In a robot's shoulder a toothed belt turns the wave generator of a strain-wave reducer. The part wanted links the two and keeps belt pull off the generator. Heights are in mm from the reducer's rear face, positive outward.

- Front bearing: bore 10, from −43 to −37, fixed in the reducer's output.
- Wave generator: bore 15, from −18 to −4, with a 5 mm keyway.
- Rear bearing: bore 15, from 5.5 to 12.5, free to slide in its housing.
- Seal lip for a 14 mm shaft, from 13 to 16.
- Belt pulley: bore 14, from 22.5 to 41.5, with a 5 mm keyway; pitch radius 19.9.
- Torque: up to 5.7 N m. Speed: 4,200 rpm.
- The gear pulls the generator inward with up to 146 N.
- It runs in grease as far as the seal.
- 400 a year.

Everything goes on from the two ends, so the diameters fall both ways from a 17.5 mm collar between generator and rear bearing. The shaft is 84 mm long and turned from 42CrMo4. The seats for bearings, generator, seal and pulley are ground.

The generator sits between the collar and a circlip. The circlip is on the inner side because the gear pulls that way. Its groove is 0.33 mm deep, and 146 N over 15 mm² presses it with only 10 MPa. A shoulder passes the pull to the front bearing.

The belt's net pull is 5.7 / 0.0199 = 286 N. Even at twice that, to allow for pretension, bending at the end of the rear bearing is 572 × 19.5 / 268 = 42 MPa, which is low for this steel.

Both keyways are 12 mm long and 3 mm deep. Generator and rear bearing are pressed on at 15.01 mm. The front bearing slides on at 9.98 mm, so no fit is made through its balls. But its inner ring turns under the steady belt pull, which loads it with up to 572 × 23 / 49 = 268 N, and 0.02 mm loose it would creep and wear the seat. So it is bonded to the seat with a thin coat of retaining compound as the shaft goes in, with seat and bore clean and dry and the shoulder pushed home. The rear bearing's housing follows before the compound sets, so that the shaft sets in line. Drawing the shaft out later pulls on the bond through the balls, so the front bearing is then renewed.

The model, in build123d:

```python
"""J2 input shaft."""

import math
from collections import namedtuple
from build123d import *

LEAD_IN = 0.5
PITCH = {3: 0.5, 4: 0.7, 5: 0.8, 6: 1, 8: 1.25, 10: 1.5, 20: 1.5}
PRESS, SLIDE = 0.01, 0.02  # one ring of each bearing is pressed (N7 or m5), the other slides (H7 or g6), so that no fit is made through the balls
SLIP = 0.04  # a pilot is so much smaller than its bore
Flat = namedtuple("Flat", "size ratio rated peak od length pcd count screw cavity seal out_seal recess wave shaft out_d out_t out_pcd out_count out_screw nose grams rollers tilt", defaults=[None, None])  # seal, out_seal: the O-rings in its two faces; rollers: their circle and diameter
FLAT_32 = Flat(32, 100, 137, 233, 112, 43, 104, 12, 4, 84, 89, 25, 4, 14, 15, 96, 16, 57, 10, 6, "6900", (1150, 950, 300))
FLAT_25 = Flat(25, 80, 60, 96, 85, 37, 78, 12, 3, 66, None, 25, 5.5, 14, 15, 70, 13, 40, 8, 5, "6900", (600, 440, 160))
FLAT_17 = Flat(17, 80, 19, 29, 62, 26.5, 56, 10, 3, 44, None, 16, 4.5, 7, 8, 38, 12.5, 27, 8, 4, "686", (280, 125, 55), (42.5, 3.8), 64)
BEARINGS = {"686": (6, 13, 5), "688": (8, 16, 5), "6802": (15, 24, 5), "6900": (10, 22, 6), "6902": (15, 28, 7), "6808": (40, 52, 7), "6810": (50, 65, 7), "6812": (60, 78, 10)}
Circlip = namedtuple("Circlip", "t groove slot back lug lug_w gap hole grams")
CIRCLIPS = {15: Circlip(1, 14.3, 1.1, 2.2, 3.6, 3.4, 3.3, 1.7, 0.7), 8: Circlip(0.8, 7.6, 0.9, 1.5, 3.2, 2.4, 1.8, 1.2, 0.2)}
Tooth = namedtuple("Tooth", "name pitch back land half depth groove tip flank flange rim screw screw_length")  # groove: its diameter; tip: the radius at its mouth; flank: degrees
HTD5 = Tooth("HTD 5M", 5, 1.17, 0.57, [(0.58, 1.94), (1.07, 1.61), (1.44, 0.97), (1.5, 0)], 2.16, 3.2, 0.48, 6, 1.5, 2, 4, 8)
HTD3 = Tooth("HTD 3M", 3, 0.8, 0.38, [(0.35, 1.15), (0.65, 0.94), (0.88, 0.55), (0.95, 0)], 1.2, 2.1, 0.3, 15, 1, 1.5, 3, 3)
Belt = namedtuple("Belt", "tooth width teeth driven driver middle")  # middle: its height, for J2 from the reducer's rear face
BELTS = {"J1": Belt(HTD5, 12, 68, 42, 36, -45), "J2": Belt(HTD5, 15, 76, 25, 25, 32), "J3": Belt(HTD5, 9, 90, 25, 25, 16),
         "J4": Belt(HTD3, 9, 78, 42, 35, -38.5), "J5": Belt(HTD3, 6, 92, 24, 20, 10)}
Carrier = namedtuple("Carrier", "unit bearing pilot cheek flange d bearing_z pulley_bore seal key screw_length floor out_length boss", defaults=[0])  # seal: outside and width; floor: the link's wall under the output screws; boss: round the seal, over the flange
CARRIERS = {"J2": Carrier(FLAT_32, "6902", 2, 10, 6, 111, 5.5, 14, (20, 3), (5, 12), 25, 8, 16), "J3": Carrier(FLAT_25, "6802", 4, 0, 5, 99, -3.5, 14, (20, 3), (5, 12), 12, 6, 14),
            "J5": Carrier(FLAT_17, "688", 4, 0, 3, 74, -3.5, 8, (12, 3), (2, 6), 8, 3.5, 10, 2)}
KEY_SUNK = 0.6  # the share of a key's height that lies in the shaft


def facing(origin, z_dir, x_dir=(1, 0, 0)):
    return Location(Plane(origin, x_dir=x_dir, z_dir=z_dir))


def runs(circles, inset=0):
    """The arcs and straights of a line that runs anticlockwise round the circles: seven stations (x, y, heading) on each."""
    circles = [(x, y, r - inset) for x, y, r in circles]
    pairs = list(zip(circles, circles[1:] + circles[:1]))
    ways = [math.atan2(b[1] - a[1], b[0] - a[0]) - math.asin((b[2] - a[2]) / math.dist(a[:2], b[:2])) for a, b in pairs]
    on = lambda c, way: (c[0] + c[2] * math.sin(way), c[1] - c[2] * math.cos(way), way)
    out = []
    for k, (a, b) in enumerate(pairs):
        sweep = (ways[k] - ways[k - 1]) % math.tau - math.tau * (a[2] < 0)
        out.append([on(a, ways[k - 1] + sweep * i / 6) for i in range(7)])
        p, q = on(a, ways[k]), on(b, ways[k])
        out.append([(p[0] + (q[0] - p[0]) * i / 6, p[1] + (q[1] - p[1]) * i / 6, ways[k]) for i in range(7)])
    return out


def outline(circles, inset=0, crown=None, share=0):
    """The face inside that line; with a crown, the line is drawn a share of the way toward it."""
    if crown is None:
        return Face(Wire([Edge.make_line(r[0][:2], r[6][:2]) if k % 2 else Edge.make_three_point_arc(r[0][:2], r[3][:2], r[6][:2]) for k, r in enumerate(runs(circles, inset))]))
    edges = []
    for low, high in zip(runs(circles, inset), runs(crown, inset)):
        points = [Vector(*a[:2]) * (1 - share) + Vector(*b[:2]) * share for a, b in zip(low, high)]
        step = sum((q - p).length for p, q in zip(points, points[1:])) / 6
        ways = [(Vector(math.cos(low[i][2]), math.sin(low[i][2])) * (1 - share) + Vector(math.cos(high[i][2]), math.sin(high[i][2])) * share).normalized() * step for i in (0, 6)]
        edges.append(Edge.make_spline(points, ways, parameters=list(range(7)), scale=False))
    return Face(Wire(edges))


def oval(size, grow=0):
    return outline([(s * (size[0] - size[1]) / 2, 0, size[1] / 2 + grow) for s in (-1, 1)])


def layer(face, below, above, place=Location()):
    return place * Pos(0, 0, -below) * Solid.extrude(face, (0, 0, below + above))


def turned(profile, place=Location()):
    """A body of revolution from (radius, z) corners."""
    with BuildPart() as body:
        with BuildSketch(Plane.XZ):
            Polygon(*profile, align=None)
        revolve(axis=Axis.Z)
    return place * body.part


def posts(places, d, above, below):
    return [place * Pos(0, 0, -below) * Solid.make_cylinder(d / 2, above + below) for place in places]


Cut = namedtuple("Cut", "kind places d depth note more", defaults=[0])


def cutter(cut):
    """tap, drill: a plain hole. sink: a flat seat, cleared "more" above; back: the same, cut from behind; pocket: the same, with a face for d.
    seat: a bore with its lead-in, cored "more" across. cone: a countersink. A tap with "more" has a flat-bottomed core hole of that depth."""
    if cut.kind == "pocket":
        return layer(cut.d, cut.depth, cut.more)
    r = cut.d / 2
    if cut.kind == "seat":
        return turned([(0, 0.5), (r + LEAD_IN + 0.5, 0.5), (r, -LEAD_IN), (r, -cut.depth), (0, -cut.depth)])
    if cut.kind == "cone":
        return turned([(0, 0.3), (r + 0.3, 0.3), (0, -r)])
    if cut.kind == "tap" and cut.more:
        core = r - PITCH[cut.d] / 2
        return turned([(0, 0.5), (r, 0.5), (r, -cut.depth), (core, -cut.depth), (core, -cut.more), (0, -cut.more)])
    return posts([Pos()], cut.d, cut.more if cut.kind in ("sink", "back") else 0.5, cut.depth)[0]


def machine(cuts):
    """Takes a table's features out of the part that is being built."""
    for kinds in (("sink", "back"), ("pocket",), ("seat", "cone"), ("tap", "drill")):
        if tools := [place * tool for cut in cuts if cut.kind in kinds for tool in [cutter(cut)] for place in cut.places]:
            add(tools, mode=Mode.SUBTRACT)


def broken(corners, size=LEAD_IN):
    """A profile in which the corners that carry a third figure are chamfered."""
    out = []
    for k, corner in enumerate(corners):
        p = Vector(*corner[:2])
        ends = [p + (Vector(*corners[i % len(corners)][:2]) - p).normalized() * size * corner[2] for i in (k - 1, k + 1)] if len(corner) > 2 else [p]
        out += [(round(e.X, 3), round(e.Y, 3)) for e in ends]
    return out


def pulley_width(belt):
    return belt.width + 1 + 2 * belt.tooth.flange


def key_heights(joint):
    """Where an input shaft's two keys lie: the shaft's diameter there, and the middle of the key."""
    c = CARRIERS[joint]
    return [(c.unit.shaft, -c.unit.recess - c.unit.wave / 2), (c.pulley_bore, BELTS[joint].middle)]


def tight(bore):
    """Under 10 mm, a pressed ring's seat is a thousandth of its diameter tighter."""
    return bore + min(PRESS, bore / 1000)


def shaft_profile(joint, stock=0):
    """The wave generator sits between the collar and a circlip. stock: left on the four seats that are ground."""
    c, belt = CARRIERS[joint], BELTS[joint]
    unit, (nose, _, nose_w), (journal, _, width) = c.unit, BEARINGS[c.unit.nose], BEARINGS[c.bearing]
    step, wave, seat, end = nose_w - unit.length, (unit.shaft + PRESS) / 2 + stock, (c.pulley_bore - SLIDE) / 2 + stock, belt.middle + pulley_width(belt) / 2
    nose, journal, collar, past = (nose - SLIDE) / 2 + stock, tight(journal) / 2 + stock, unit.shaft / 2 + 1.25, c.bearing_z + width
    clip, land, under = CIRCLIPS[unit.shaft], (unit.shaft - SLIP) / 2, -unit.recess - unit.wave
    relief = [(nose + 1.2 - stock, step), (nose + 1.2 - stock, step + 1), (land, step + 1, 1)] if wave > nose + 2 else [(land, step, 0.6)]
    groove = [(land, under - clip.slot), (clip.groove / 2, under - clip.slot), (clip.groove / 2, under), (wave, under)]
    lead = [(journal, past, 0.6), (seat, past)] if journal > seat + 0.4 else [(journal, past), (seat, past + 0.2)]
    return broken([(0, 0.5 - unit.length), (nose, 0.5 - unit.length, 1), (nose, step), *relief, *groove, (wave, -unit.recess), (collar, -unit.recess), (collar, c.bearing_z), (journal, c.bearing_z), *lead, (seat, end, 0.6), (0, end)])


def shaft_cuts(joint):
    width, length = CARRIERS[joint].key
    return [Cut("pocket", [facing((d / 2, 0, z), (1, 0, 0), (0, 0, 1))], oval((length, width)), KEY_SUNK * width, "keyway DIN 6885", 0.5) for d, z in key_heights(joint)]


joint = "J2"
profile = shaft_profile(joint)  # the front bearing's inner ring is bonded to its sliding seat with retaining compound
cuts = shaft_cuts(joint)

with BuildPart() as piece:
    with BuildSketch(Plane.XZ):
        Polygon(*profile, align=None)
    revolve(axis=Axis.Z)
    machine(cuts)

result = piece.part
```
